This piece joins a swivel caster's mounting pad to the pivot boss of a robot's suspension arm. All three are welded steel. From the boss's axis, the caster's swivel axis lies 128 mm out, and the pad's underside is 82 mm up. The boss is 40 in diameter. The pad is 12 thick, and its tongue reaches back to 38 from the boss's axis, ending in a slot 12.2 wide and 10 deep.

Under the pad the caster turns right round: two 127 mm wheels, 72 wide over the pair, trailing 30 behind the swivel, with their axle 8.5 below the boss's axis. A cover lies 116 above that axis, and the arm swings up by 2.5 degrees. One caster may carry 1.75 kN, with the wheels trailing in any direction. Production needs 1,200 a year.

The wheels sweep about 97 mm round the swivel, so the direct line from boss to pad is taken. The gusset has to climb beside the boss first and then reach over.

It is one 12 mm S355 profile, laser-cut to suit the pad's slot. A ring of 27 radius surrounds the boss for a weld all round, and still clears the wheels by about 4. The stem above it is about 48 wide. With the wheels trailing outwards, 1750 N x 158 mm over 4600 mm³ gives 60 MPa. Trailing sideways they also bend it across its thickness, and the sum is about 95. S355 yields at 355.

At the top, two jaws grip the pad's tongue, so the weld doesn't hold it alone. The upper jaw runs on to 46 past the swivel as a rib over the pad. The highest point is 110 up, which leaves it clear of the cover at full swing.

The model, in build123d:

```python
"""Caster gusset. Drawn flat: x runs out towards the caster and y up, with the boss's axis at (260, 72). It rises from the boss round the caster's swing, grips the pad's tongue between two jaws, and runs on over the pad as its rib.

Fillets of 5 on both sides join it to the boss and to the pad, above and below."""

from build123d import *

PLAY = 0.2
PIVOT_Y, PIVOT_Z = 260, 72  # the boss's axis, as x and y in the sketch
CASTER_Y = 388
CASTER_H = 155
BOSS_D = 40
EYE = 27
PAD_T = 12
PAD_SKIM = 1
PAD_Z, PAD_TONGUE, PAD_LAP = CASTER_H - PAD_SKIM, (40, 90), 10  # width of the pad's tongue, its reach from the swivel, and its slot for the gusset
GUSSET_T, GUSSET_TOP, GUSSET_JAW, GUSSET_TIP = 12, (182, 170), 66, 46  # the lower jaw ends GUSSET_JAW before the swivel, the upper one GUSSET_TIP past it


def outline(corners):
    """A sketch through corners (x, y) or (x, y, radius)."""
    with BuildSketch() as sketch:
        Polygon(*[c[:2] for c in corners], align=None)
        for x, y, radius in (c for c in corners if len(c) > 2):
            fillet(sketch.vertices().sort_by_distance((x, y, 0))[0], radius)
    return sketch.sketch


def circles(points, d):
    """Holes in the sketch at hand."""
    with Locations(*points):
        Circle(d / 2, mode=Mode.SUBTRACT)


def eye(y):
    """The ring through which a pivot boss passes, in the sketch at hand; it is fillet-welded all round."""
    with Locations((y, PIVOT_Z)):
        Circle(EYE)
    circles([(y, PIVOT_Z)], BOSS_D + PLAY)


inner, outer, shoulder, (high, low) = PIVOT_Y - EYE, PIVOT_Y + EYE, PIVOT_Z + 18, GUSSET_TOP
jaw, throat, tip = CASTER_Y - GUSSET_JAW, CASTER_Y - PAD_TONGUE[1] + PAD_LAP - PLAY, CASTER_Y + GUSSET_TIP
under, over = PAD_Z - PLAY / 2, PAD_Z + PAD_T + PLAY / 2
with BuildPart() as gusset:
    with BuildSketch():
        add(outline([(inner, PIVOT_Z), (outer, PIVOT_Z), (outer, shoulder, 40), (jaw, under - 14, 10), (jaw, under), (throat, under), (throat, over), (tip, over), (tip, low, 3),
                     (jaw + 12, high, 60), (outer - 8, high, 35), (inner, shoulder, 60)]))
        eye(PIVOT_Y)
    extrude(amount=GUSSET_T)

result = gusset.part
```
